Seal for the battery hatch on the underside of a robotic lawn mower. All sizes are centred on the hatch.

- The opening in the floor is 70 × 100 mm with 5 mm corners.
- The hatch has a raised spigot, 69 × 99 mm with 4.5 mm corners, that enters this opening.
- Stops on the hatch hold its plate 1.3 mm below the floor. They are Ø7.4 at (±44, 0) and (±28, ±60) mm.
- Splash from wet grass, IP24, with mud and frost.
- It must stay on the hatch while an owner fits it from below, and seal again after many openings.
- 30,000 a year.

The stops fix the gap at 1.3 mm. I choose closed-cell foam 2 mm thick, squeezed by 35 %: enough to follow a slightly warped moulding, and soft enough not to bow the hatch between screws about 62 mm apart. Closed cells don't soak up water.

The ring's inside is 69 × 99 mm, the size of the spigot, so it sits snugly there and needs no glue while the hatch is lifted into place. Outside it measures 78 × 108 mm. That gives a 4 mm sealing land round the opening and still clears the nearest stops by 1.3 mm.

It is die cut from sheet in one stroke.

CAD program (FreeCAD, mm):

```python
"""Hatch gasket. It sits snugly round the hatch's spigot"""

import FreeCAD as App
import Part
from FreeCAD import Vector

BATTERY_BOX = (70, 100, 5)
GASKET = 2


def oblong(length, width, radius, thick, inset=0.0):
    """A centred plate with rounded corners, drawn in by inset."""
    length, width = length - 2 * inset, width - 2 * inset
    plate = Part.makeBox(length, width, thick, Vector(-length / 2, -width / 2, 0))
    corners = [e for e in plate.Edges if e.BoundBox.ZLength > thick / 2]
    return plate.makeFillet(radius - inset, corners)


thick = GASKET

result = oblong(*BATTERY_BOX, thick, -4).cut(oblong(*BATTERY_BOX, thick, 0.5))
Part.show(result)
```
